The tether of an underwater ROV may pull with 400 N, from dead astern to square abeam on either side. This piece must take that pull into the frame, leave at most 25 N for a small grip, and never bend the 5 mm cable tighter than 25 mm radius. Datum: main bolt's axis on the mounting bar; x to port, y aft, z up.
- Bar: flat at z = 0 from y = −48 to 22, M6 bolts at (0, 0) and (−44, 10).
- Decks: on the bar, beyond x = ±61, up to z = 12; their ends follow the float's within 2 mm.
- Grip: 20 × 40 mm foot centred on (48, −27.5), M5 screws 12 mm either side along y. The cable runs along x through its middle.
- Float: walls at x = ±53 from y = 4 to 25, above z = 12; its end curves on to y = 30 at x = ±68 and 42 at x = ±125.
- Side plates, beyond x = ±207, end at y = 52.
- Wet friction: assume 0.15.
- Sea water; 12 a year.

Friction does most of the holding. With 3¼ turns, 400 / e^(0.15 × 20.4) leaves 19 N for the grip. The drum has the cable's least radius, 25 mm, and a lip at the top keeps the turns on.

From the last turn the cable enters an 8 mm throat at y = 36. A bell of 25 mm radius opens behind it and curls on past square, so a sideways pull meets no edge. Its mouth lies at y = 61, clear of float and side plates.

Drum, bell, foot and grip's arm are one print in PA12; a cutter would hardly reach that shape, and twelve a year pay for no mould.

Abeam, 400 N at 63.5 mm turns the piece with 25 N m. The second bolt, 45 mm from the first, takes about 560 N: 6 MPa on the 15 mm foot. The foot stops at x = −51, 2 mm from the float. The bell is solid, up to 29 mm thick along y, and hangs on the 15 mm foot; the strength of both is to be proved by a pull.

CAD program (OpenSCAD, mm):

```openscad
/* Tether thimble. The tether's turns on this drum leave a twentieth of its pull to the grip, wet as they are; the fairlead leads it out clear of the float. */

$fn = 96;
eps = 0.01;

CLEAR_5 = 5.5;
CLEAR_6 = 6.6;
ARCH_R = 53;
TETHER_D = 5;
TETHER_TURNS = 3.25;
TETHER_PITCH = 5.4;
THIMBLE_Y = 278;
THIMBLE_R = 25;
THIMBLE_H = 54;
THIMBLE_FLARE = 5;
THIMBLE_LIP = 3;
THIMBLE_SINK = 10;
THIMBLE_BASE = 15;
FAIRLEAD_Y = 314;   // y of its throat, counted like THIMBLE_Y from the vehicle's middle: 314 - 278 = 36 from the main bolt; its mouth lies astern of float and side plates
FAIRLEAD_BORE = 8;
FAIRLEAD_D = 80;
FAIRLEAD_ENTRY = 4;

TETHER_R = THIMBLE_R + TETHER_D / 2;
THIMBLE_ARM = THIMBLE_BASE + 0.5;
GRIP_AT = [48, -TETHER_R];
GRIP_SIZE = [20, 40];
GRIP_SCREW = 12;
GRIP_SQUEEZE = 1;
GRIP_SCREWS = [for (s = [-1, 1]) GRIP_AT + [0, s * GRIP_SCREW]];
GRIPPED_Z = THIMBLE_ARM + (TETHER_D - GRIP_SQUEEZE) / 2;
THROAT = [-TETHER_R, FAIRLEAD_Y - THIMBLE_Y, GRIPPED_Z + TETHER_TURNS * TETHER_PITCH];   // in line with the last turn
FAIRLEAD_BOLT = [-44, 10];
FAIRLEAD_FOOT = ARCH_R - 2;   // the foot stands higher than the decks, so it keeps inside the float's tunnel

wall = THROAT[1];

// Points on an arc from angle a to angle b, in n steps.
function arc(centre, r, a, b, n, first = 0) =
    [for (i = [first : n]) let (t = a + (b - a) * i / n) centre + r * [cos(t), sin(t)]];

// A bell mouth about z, with its throat on z = 0. It flares with the drum's radius and curls on past square, so that a pull from any side meets no edge.
module fairlead() {
    bore = FAIRLEAD_BORE / 2;
    rim = FAIRLEAD_D / 2;
    entry_r = FAIRLEAD_ENTRY - 1;
    rim_r = 10;
    flare_x = bore + THIMBLE_R;
    // the rim's rounding touches the flare from inside at this angle
    touch = acos((rim - rim_r - flare_x) / (THIMBLE_R - rim_r));
    rim_y = (THIMBLE_R - rim_r) * sin(touch);
    rotate_extrude()
        polygon(concat(
            arc([bore + entry_r, entry_r - FAIRLEAD_ENTRY], entry_r, 270, 180, 8),
            arc([flare_x, 0], THIMBLE_R, 180, touch, 20),
            arc([rim - rim_r, rim_y], rim_r, touch, 0, 12, first = 1),
            [[rim, -FAIRLEAD_ENTRY]]
        ));
}

module drum() {
    rotate_extrude()
        difference() {
            square([THIMBLE_R + THIMBLE_FLARE, THIMBLE_H]);
            translate([THIMBLE_R + THIMBLE_FLARE, 0])
                hull() {
                    translate([0, THIMBLE_H - THIMBLE_LIP - THIMBLE_FLARE])
                        circle(THIMBLE_FLARE, $fn = 48);
                    translate([-THIMBLE_FLARE, -1]) square([2 * THIMBLE_FLARE, 1]);
                }
        }
}

module base() {
    corner_r = 10;
    linear_extrude(THIMBLE_BASE) {
        hull() {
            polygon([[0, -THIMBLE_R], [0, wall], [-FAIRLEAD_FOOT, wall]]);
            translate([corner_r - FAIRLEAD_FOOT, corner_r - THIMBLE_R]) circle(corner_r);
        }
        circle(THIMBLE_R + THIMBLE_FLARE);
    }
}

module arm() {
    corner_r = 5;
    x = GRIP_AT[0];
    y = GRIP_AT[1];
    w = GRIP_SIZE[0];
    l = GRIP_SIZE[1];
    // only the corners at the grip are rounded
    linear_extrude(THIMBLE_ARM)
        hull() {
            polygon([[0, 0], [0, -THIMBLE_R], [THIMBLE_R, 0]]);
            offset(r = corner_r) offset(delta = -corner_r)
                polygon([
                    [0, 0], [0, -THIMBLE_R],
                    [x - w / 2, y - l / 2], [x + w / 2, y - l / 2],
                    [x + w / 2, y + l / 2], [THIMBLE_R, 0]
                ]);
        }
}

module holes() {
    translate([0, 0, -1])
        linear_extrude(THIMBLE_H + 2) {
            circle(d = CLEAR_6);
            for (a = [0 : 60 : 300])
                rotate(a) translate([15.5, 0]) circle(d = 10);   // lightening
            translate(FAIRLEAD_BOLT) circle(d = CLEAR_6);
            for (p = GRIP_SCREWS)
                translate(p) circle(d = CLEAR_5);
        }
    translate([0, 0, THIMBLE_H - THIMBLE_SINK]) cylinder(r = 6.5, h = THIMBLE_SINK + eps);
}

union() {
    difference() {
        union() {
            drum();
            base();
            arm();
        }
        holes();
    }
    translate(THROAT) rotate([-90, 0, 0]) fairlead();
}
```
